This plate closes the front of a robot's spring balancer. Two nested springs push it outward, and a rod slides through its middle. Datum: the outer spring's seat; outward is positive.

- Outer spring: 288 mm outside, 30 mm wire, 18 kN. Inner spring: 212 mm outside, 23 mm wire, 13 kN, seated at −25. Both must stay centred.
- Housing tube: 324 mm outside, 308 inside, ending at +5.
- Six M16 rods on a 356 mm circle hold the plate back; their nuts bear at +34.
- Rod guide, a bronze bush: 65.96 mm outside, 128 mm long, its 100 mm head against the plate's outer face at +34. It must slip in without being squeezed.
- Dusty outside, greased inside.
- Yearly need: 300.

The plate has to be a lid, a spring seat and a long rod guide at once. In one iron casting the guide becomes a boss that runs 135 mm from the outer face into the hollow of the inner spring, where the room is free anyway.

The web is 26 mm thick and rises to 34 under the nuts and the bush's head. Bent across a diameter, half the spring load on a 40 mm lever meets a section about 330 × 26 mm, or some 17 MPa, low for iron.

Steps of 225 and 163 mm, each 25 mm high, centre the two coils with 3 mm of play. A groove 5 mm deep, 325 mm across its outer wall, locates the tube. It is 15 mm wide, which leaves a seat 295 mm across, 3.5 mm beyond the outer coil all round. A groove of 22 mm would reach in to 281 mm, and the coil would overhang its seat by 3.5 mm. The bush's bore is 66 mm, which leaves it 0.04 mm of play; four M6 threads hold its head, so no press fit narrows the rod's running bore.

No tooling holes run through the lid: six of 7 mm, to screw the casting to the machine's table, would let dust in to the springs and grease out unless each were plugged. Instead a lathe grips the casting by its rim while the spring side is turned, then by the 225 mm step while the bush's bore is cut, which also keeps the bore in line with the steps.

The model, in FreeCAD:

```python
"""Balancer front plate."""

import FreeCAD as App
import Part
from FreeCAD import Vector
from math import cos, radians, sin

LEAD_IN = 1
PITCH = {4: 0.7, 5: 0.8, 6: 1, 8: 1.25, 10: 1.5, 12: 1.75, 16: 2, 20: 2.5, 24: 3}
CLEAR = {4: 4.5, 5: 5.5, 6: 6.6, 8: 9, 10: 11, 12: 13.5, 16: 17.5, 20: 22}


def polar(radius, angle):
    return radius * cos(radians(angle)), radius * sin(radians(angle))


def ring(circle, count, start=0):
    return [polar(circle / 2, start + 360 * k / count) for k in range(count)]


BARREL_D = 324
FRONT_PLATE = 34
FRONT_WEB = 26
TIE_CIRCLE, TIE_RODS = 356, 6
BUSH_D = 66
BUSH_LENGTH = 128
BUSH_CIRCLE = 84
BUSH_NIPPLE = 110
BARREL_SEAT = 5
OUTER_SPRING, INNER_SPRING = (288, 30), (212, 23)  # outside, wire
SPIGOT, SPIGOT_PLAY, SPIGOT_LEAD = 25, 3, 3


def chamfered(profile):
    """The half section of (diameter, z) corners; a third number is that corner's chamfer."""
    points = []
    for before, (d, z, *broken), after in zip(profile[-1:] + profile, profile, profile[1:] + profile[:1]):
        corner = Vector(d / 2, 0, z)
        if broken:
            for p in (before, after):
                points.append(corner + (Vector(p[0] / 2, 0, p[1]) - corner).normalize() * broken[0])
        else:
            points.append(corner)
    return points


def turned(profile):
    points = chamfered(profile)
    face = Part.Face(Part.makePolygon(points + points[:1]))
    return face.revolve(Vector(0, 0, 0), Vector(0, 0, 1), 360)


def drill(points, d, depth):
    """Cylinders for a pattern of holes, down from the front of the plate."""
    return [Part.makeCylinder(d / 2, depth, Vector(x, y, FRONT_PLATE), Vector(0, 0, -1)) for x, y in points]


SPIGOTS = [outside - 2 * wire - SPIGOT_PLAY for outside, wire in (OUTER_SPRING, INNER_SPRING)]


def spring_seats(z, way):
    """The two spigots that centre the nested springs, from the outer seat at z inward."""
    return [corner for k, d in enumerate(SPIGOTS) for corner in ((d, z + way * k * SPIGOT), (d, z + way * (k + 1) * SPIGOT, SPIGOT_LEAD))]


TIE_HOLES = ring(TIE_CIRCLE, TIE_RODS, 30)
BUSH_SCREWS = ring(BUSH_CIRCLE, 4, BUSH_NIPPLE - 45)
BARREL_GROOVE = 15  # stops short of the outer spring's seat


def make_balancer_front_plate():
    boss, recess = FRONT_PLATE - BUSH_LENGTH - 7, FRONT_WEB
    barrel = BARREL_D + 1
    groove = barrel - 2 * BARREL_GROOVE
    bush_end = FRONT_PLATE - BUSH_LENGTH - 1
    # the cast bore tapers from BUSH_D - 5 at the boss to BUSH_D - 11 at the recess
    cast_bore = BUSH_D - 5 - 6 * (bush_end - boss) / (recess - boss)

    plate = turned([
        (BUSH_D, FRONT_PLATE - LEAD_IN), (BUSH_D + 2 * LEAD_IN, FRONT_PLATE),
        (110, FRONT_PLATE), (120, recess), (300, recess), (316, FRONT_PLATE),
        (395, FRONT_PLATE), (396, recess), (394, 0, 3),
        (barrel, 0), (barrel, BARREL_SEAT), (groove, BARREL_SEAT), (groove, 0),
        *spring_seats(0, -1),
        (104, -2 * SPIGOT), (100, boss), (BUSH_D - 5, boss),
        (cast_bore, bush_end), (BUSH_D, bush_end),
    ])

    holes = drill(TIE_HOLES, CLEAR[16], FRONT_PLATE)
    holes += drill(BUSH_SCREWS, 6 - PITCH[6], 14 + 3 * PITCH[6])
    holes += drill(BUSH_SCREWS, 6, 14)
    return plate.cut(holes)


result = make_balancer_front_plate()
Part.show(result)
```
